This is the fingertip-end wall of a small block with four screw drives, built into a prosthetic palm. One per arm, 200 a year.

Coordinates are y across from the middle and z up from the screws' axes. Screws run at y = ±8 and ±24, each in an MF63ZZ bearing (6 mm body, 1.9 deep behind its flange, flange outward). A 7 mm thrust washer bears on the inner face round each, with up to 103 N outward at y = 24, 8 and -24. Guide rods with 2 mm spigots, 2 mm long, stand at y = ±2.2 and ±29.8, and tie rods tapped M1.6 at ±16, all at z = 0.

Six moving 0.7 mm cords must pass without touching, centred at (29.3, 3.4), (22.5, 4.9), (11.9, 3.9), (5.2, 4.4), (-15.4, 4.3) and (-30.6, 4.4); the fifth wanders most. The palm's slot is 66.5 mm wide, 2.5 thick, with its floor at z = -6, and backs the outer face, but for pockets that are open at the top: 7.7 mm wide and 0.9 deep behind each bearing's flange, from z = -3.85 up, and 4 mm wide and 1.7 deep behind each tie screw's head, from z = -2 up. A clamp lands at z = 16.5 over the middle 18 mm. A circuit board, underside at z = 17, rests here on 5 mm wide tabs at y = ±16.5.

Bearing seats have to line up with another plate 47 mm away, so I want flat sheet with reamed holes: aluminium 6061-T6, laser-cut, then drilled and reamed. At 2.28 mm it takes the bearing's whole 1.9 mm body and still slides into the slot.

Seats are reamed to 5.99 for a press fit, with their lead-in on the outer face, where the bearing enters. That leaves the inner edge sharp and the thrust washer a full ring from 6 to 7 mm: 103 N on 10 mm² is 10 MPa. Spigot holes are reamed to 2.03, so the guide rods dowel the plates. Tie screws get 1.8 mm clearance.

The cord holes are 2.7 mm, and 3.3 for the one that wanders most, all countersunk on the inside. The thinnest web, between a cord hole and a bearing seat, is about 0.8 mm, and 0.5 at the countersink. It lies over a bearing's pocket, so the palm doesn't back it up. Half the thrust, 52 N, spread over the pocket's 7.7 mm on a strip only 0.5 mm wide gives 52 × 7.7 / 8 = 50 N mm on 0.5 × 2.28² / 6 = 0.43 mm³, or about 115 MPa; 6061-T6 yields at about 276 MPa, so the web holds by itself.

The plate is 66 × 22.5 mm with rounded corners. Two ears on top have open notches, 5.5 mm wide, so the board lifts straight out.

The part in build123d (millimetres):

```python
"""Front plate."""

from build123d import *

PLAY = 0.25  # on each side of a board tab in its notch
DRIVES = {"index": 24, "middle": 8, "thumb": -8, "ring": -24}
SPAN = 47
PLATE_T = 2.28
PLATE_W, PLATE_Z, PLATE_R = 66, (-6, 16.5), 4
TIE_Y = 16
ROD_OFFSET = 5.8
SPIGOT_D = 2
GUIDE_YS = [side * (TIE_Y + way * (TIE_Y / 2 + ROD_OFFSET)) for side in (1, -1) for way in (1, -1)]
MODULE = 0.5
PINION_TEETH = 18
WHEEL_TEETH = 24
MOTOR_Z = MODULE * (PINION_TEETH + WHEEL_TEETH) / 2
MOTOR_PILOT = 5
MOTOR_BOLT = 4.5
BEARING_D = 6
NUT_T = 5
FOLLOWER_T = 3
EYE_Y = 3.9
EYE_Z = 2.2
STOP_SPRING_L = 7.5
FAIRLEADS = {"index": [(1.4, 29.6, 3.7), (1.4, 23, 5.4)], "middle": [(1.4, 11.9, 4.2), (1.4, 5.4, 4.8)], "ring": [(2.2, -14.2, 4.9)], "little": [(0.5, -31, 4.7)]}  # each liner's mouth: x from the front plate, y, z
TENDON_HOLES = {"index": 2.7, "middle": 2.7, "ring": 3.3, "little": 2.7}  # in the front plate
STROKE = SPAN - 2 * STOP_SPRING_L - NUT_T - FOLLOWER_T
SPACER_Z = 6.5
SPACER_BORE = 2.2
BOARD_T = 1.6
BOARD_Z = 17
BOARD_TAB_Y = 16.5
BOARD_TAB_W = 5
CUT = Mode.SUBTRACT
OVER = Rot(180, 0, 0)
RUNS = [(name, run) for name, mouths in FAIRLEADS.items() for run in range(len(mouths))]  # two runs of tendon for index and middle, one each for ring and little


def tendon_eye(name, run):
    """In the block's frame: where a run leaves its nut at rest."""
    return Vector(SPAN - STOP_SPRING_L, DRIVES.get(name, DRIVES["ring"]) + (-EYE_Y if run or name == "little" else EYE_Y), EYE_Z)


def tendon_aim(name, run, travel):
    """In the block's frame: the mouth of a run's liner, and the way from the nut to it."""
    mouth_at = Vector(FAIRLEADS[name][run]) + Vector(SPAN + PLATE_T, 0, 0)
    return mouth_at, (mouth_at - tendon_eye(name, run) + Vector(travel, 0, 0)).normalized()


def tendon_hole(name, run):
    """y and z of a run's hole in the front plate; the tendon passes it without touching, wherever the nut stands."""
    mouth_at, aim = tendon_aim(name, run, STROKE / 6)
    middle = mouth_at - aim * (mouth_at.X - SPAN - PLATE_T / 2) / aim.X
    return round(middle.Y, 1), round(middle.Z, 1)


def plate_sketch(board_ears):
    """A plate as it lies flat: its x is the block's y, its y the block's z."""
    with BuildSketch() as sketch:
        with Locations((0, sum(PLATE_Z) / 2)):
            Rectangle(PLATE_W, PLATE_Z[1] - PLATE_Z[0])
        fillet(sketch.vertices().group_by(Axis.Y)[0], PLATE_R)
        fillet(sketch.vertices().group_by(Axis.Y)[-1], PLATE_R + 3)
        if board_ears:
            with Locations(*[(way * BOARD_TAB_Y, BOARD_Z + BOARD_T) for way in (1, -1)]):  # open notches: the board lifts out
                RectangleRounded(BOARD_TAB_W + 5.5, 2 * BOARD_T + 1, 0.8, align=(Align.CENTER, Align.MAX))
                Rectangle(BOARD_TAB_W + 2 * PLAY, 2 * BOARD_T, mode=CUT)
    return sketch.sketch


def plate_holes(kind):
    """x, y, diameter, how each is finished, its lead-in, and the face that this is on: 1 the upper, -1 the lower."""
    spacers, inner = [(way * TIE_Y, SPACER_Z) for way in (1, -1)], 1 if kind == "motor" else -1
    if kind == "gear":
        return [(*p, SPACER_BORE, "drill", 0, 1) for p in spacers]
    holes = [(y, 0, BEARING_D - 0.01, "ream", BEARING_D + 0.5, -inner) for y in DRIVES.values()] + [(y, 0, SPIGOT_D + 0.03, "ream", SPIGOT_D + 0.5, inner) for y in GUIDE_YS]
    holes += [(way * TIE_Y, 0, 1.8, "drill", 0, 1) for way in (1, -1)]
    if kind == "front":
        return holes + [(*tendon_hole(name, run), TENDON_HOLES[name], "drill", TENDON_HOLES[name] + 0.5, inner) for name, run in RUNS]
    holes += [(*p, 2, "tap", 0, 1) for p in spacers] + [(y, MOTOR_Z, MOTOR_PILOT + 0.1, "drill", MOTOR_PILOT + 0.7, inner) for y in DRIVES.values()]
    return holes + [(y + way * MOTOR_BOLT, MOTOR_Z, 1.8, "drill", 0, 1) for y in DRIVES.values() for way in (1, -1)]


kind = "front"

with BuildPart() as sheet:
    extrude(plate_sketch(kind != "gear"), PLATE_T)
    for x, y, d, _, lead_in, side in plate_holes(kind):
        with Locations(Pos(x, y, PLATE_T) if side > 0 else Pos(x, y, 0) * OVER):
            CounterSinkHole(d / 2, lead_in / 2, counter_sink_angle=90) if lead_in else Hole(d / 2)

result = sheet.part
```
